Three of these carry the rear end of a turning drum and stop it moving endways. Each is a tyre on a ball bearing.

- Bearing: 608, 22 mm outside and 7 wide. Its inward face is the datum. An M8 bolt head, 13 mm across, bears on the inner ring at that face.
- The drum's rim is a 6 mm steel disc of 336 mm diameter, with both edges bevelled 2 mm at 45 degrees. Its mid-plane is 4.5 mm outward of the datum, and its axis is 182 mm from the bearing's.
- Load: up to 400 N radial and 200 N of thrust either way, at about 360 rpm, in metal dust.
- Rods turning with the drum reach 163 mm from its axis. A fixed 22 mm spacer foot begins 3.5 mm beyond the bearing's outward face.
- Quantity: 90 a year.

Thrust in both directions with no end play calls for a V that fits the bevelled rim. I turn it from free-cutting steel bar, with the bearing seat and the groove in one chucking so that they run true to each other.

The groove has 45 degree flanks and is 7 mm wide at the 33 mm outside diameter. A relief 2.4 mm wide at the bottom, 26.8 mm across, keeps the rim's 2 mm flat from touching, so only the flanks carry.

The seat is 21.99 mm for a press fit, with a lead-in. The bearing stops on a 1.5 mm shoulder, whose 19 mm hole clears the bolt head. The shoulder takes outward thrust only. Inward thrust pulls the roller off its bearing, and a 608 may be 0.009 mm under size, which leaves only 0.001 mm of press. So the bearing goes in with retaining compound: 200 N over the seat's 484 mm² is 0.4 MPa, which the compound holds easily. Between seat and relief 2.4 mm of steel remains.

The roller is 11 mm wide, which puts the groove over the rim and still leaves 1 mm to the spacer's foot.

CAD program (CadQuery, mm):

```python
"""Guide roller. Its inward end lies on z = 0, 1.5 mm inward of the datum (the bearing's inward face, at z = 1.5); z runs outward."""

import cadquery as cq

LEAD_IN = 0.5
PLATE = 6
FRAME_X = 148
INNER_X = FRAME_X - PLATE
CAM_X = 130
RIM_BEVEL = 2  # the drum's rim runs in V rollers, which leave it no end play
BEARING_608 = (8, 22, 7)  # bore, outside, width
SEAT_D = BEARING_608[1] - 0.01
ROLLER_D, ROLLER_FLANGE_D, ROLLER_WIDTH, ROLLER_HOLE = 28, 33, 11, 19
ROLLER_ROOT_D, ROLLER_RELIEF = 26.8, 2.4
ROLLER_SPACER, ROLLER_SHOULDER, ROLLER_EDGE = 6.5, 1.5, 0.4
ROLLER_X = INNER_X - ROLLER_SPACER - BEARING_608[2]
ROLLER_GROOVE_Z = CAM_X + PLATE / 2 - ROLLER_X + ROLLER_SHOULDER
ROLLER_GROOVE = PLATE - 2 * RIM_BEVEL + ROLLER_FLANGE_D - ROLLER_D  # across the mouth of the V
FLANK_FOOT_D = ROLLER_FLANGE_D - ROLLER_GROOVE + ROLLER_RELIEF


def half_section(points):
    """The profile of a round piece: radius, height."""
    return cq.Workplane("XZ").polyline(points).close()


edge, flange = ROLLER_EDGE, ROLLER_FLANGE_D / 2
flank = [(flange, ROLLER_GROOVE / 2), (FLANK_FOOT_D / 2, ROLLER_RELIEF / 2), (ROLLER_ROOT_D / 2, ROLLER_RELIEF / 2)]
groove = [*[(r, ROLLER_GROOVE_Z - z) for r, z in flank], *[(r, ROLLER_GROOVE_Z + z) for r, z in reversed(flank)]]
outside = [(flange - edge, 0), (flange, edge), *groove, (flange, ROLLER_WIDTH - edge), (flange - edge, ROLLER_WIDTH)]
seat = [(SEAT_D / 2 + LEAD_IN, ROLLER_WIDTH), (SEAT_D / 2, ROLLER_WIDTH - LEAD_IN), (SEAT_D / 2, ROLLER_SHOULDER), (ROLLER_HOLE / 2, ROLLER_SHOULDER)]

result = half_section([(ROLLER_HOLE / 2, 0), *outside, *seat]).revolve(360, (0, 0, 0), (0, 1, 0))
```
